A hand lever turns on a pin 20 mm above a steel deck, and one of these blocks carries the pin on each side of it, so 2,000 are needed a year. Each block holds a plastic bush, 12 mm outside with a 14 mm barrel and a 1 mm flange that bears on the face toward the lever, and links swing past so that nothing higher than 10 mm above the deck may reach more than 22 mm from the pin's axis; the deck's flat part ends 22.5 mm beyond the axis. With the lever forced against its back stop each block takes about 670 N, directed down and along the deck at roughly 50° to it, and it is washed every day.

The load is modest but the bore must be true, so I mill the block from 6061-T6 bar, ream it to 12 mm, tumble and anodise it. The whole outline is one profile, cut in few set-ups.

The upright is 22 mm wide and 12 mm thick, rounded about the pin, with 5 mm of metal round the bore. Along the deck the load is about 430 N, and 430 x 13.5 / 968 gives only 6 MPa where the upright meets its feet.

Two low feet make the block 42 mm long and take M4 screws 32 mm apart, in line with the push. The cutter leaves a 3.5 mm radius at the root, and a screw head would ride up on it. Spot faces 8.5 mm across and 0.5 mm deep give the heads a flat seat 6 mm above the deck.

CAD program (FreeCAD, mm):

```python
"""Pivot block."""

import FreeCAD as App
import Part
from FreeCAD import Vector

M4_HOLE = 4.5
BLOCK_T, BLOCK_L, BLOCK_W = 12, 42, 22
BLOCK_FOOT, BLOCK_PITCH, BLOCK_AXIS = 6, 32, 20
ROOT_R, SPOT_D, SPOT_DEPTH = 3.5, 8.5, 0.5  # the screws sit on spot faces beside the cutter's radius
PIN_BUSH_D = 12
SIDES = (-1, 1)
bore = PIN_BUSH_D

height = BLOCK_AXIS + BLOCK_W / 2
foot_top = BLOCK_FOOT + SPOT_DEPTH
screws = [(0, s * BLOCK_PITCH / 2) for s in SIDES]

x0 = -BLOCK_T / 2
outline = Part.makePolygon([
    Vector(x0, -BLOCK_W / 2, BLOCK_AXIS),
    Vector(x0, -BLOCK_W / 2, foot_top),
    Vector(x0, -BLOCK_L / 2, foot_top),
    Vector(x0, -BLOCK_L / 2, 0),
    Vector(x0, BLOCK_L / 2, 0),
    Vector(x0, BLOCK_L / 2, foot_top),
    Vector(x0, BLOCK_W / 2, foot_top),
    Vector(x0, BLOCK_W / 2, BLOCK_AXIS),
])
crown = Part.Arc(
    Vector(x0, BLOCK_W / 2, BLOCK_AXIS),
    Vector(x0, 0, height),
    Vector(x0, -BLOCK_W / 2, BLOCK_AXIS),
).toShape()
profile = Part.Face(Part.Wire(outline.Edges + [crown]))
part = profile.extrude(Vector(BLOCK_T, 0, 0))

# root radii between the foot and the upright
roots = [
    e for e in part.Edges
    if abs(e.CenterOfMass.x) < 1
    and abs(abs(e.CenterOfMass.y) - BLOCK_W / 2) < 1
    and abs(e.CenterOfMass.z - foot_top) < 1
]
part = part.makeFillet(ROOT_R, roots)

part = part.cut(
    Part.makeCylinder(bore / 2, BLOCK_T, Vector(x0, 0, BLOCK_AXIS), Vector(1, 0, 0))
)

# screw holes and their spot faces
for x, y in screws:
    part = part.cut(Part.makeCylinder(M4_HOLE / 2, BLOCK_FOOT, Vector(x, y, 0)))
    part = part.cut(Part.makeCylinder(SPOT_D / 2, height, Vector(x, y, BLOCK_FOOT)))

result = part
Part.show(result)
```
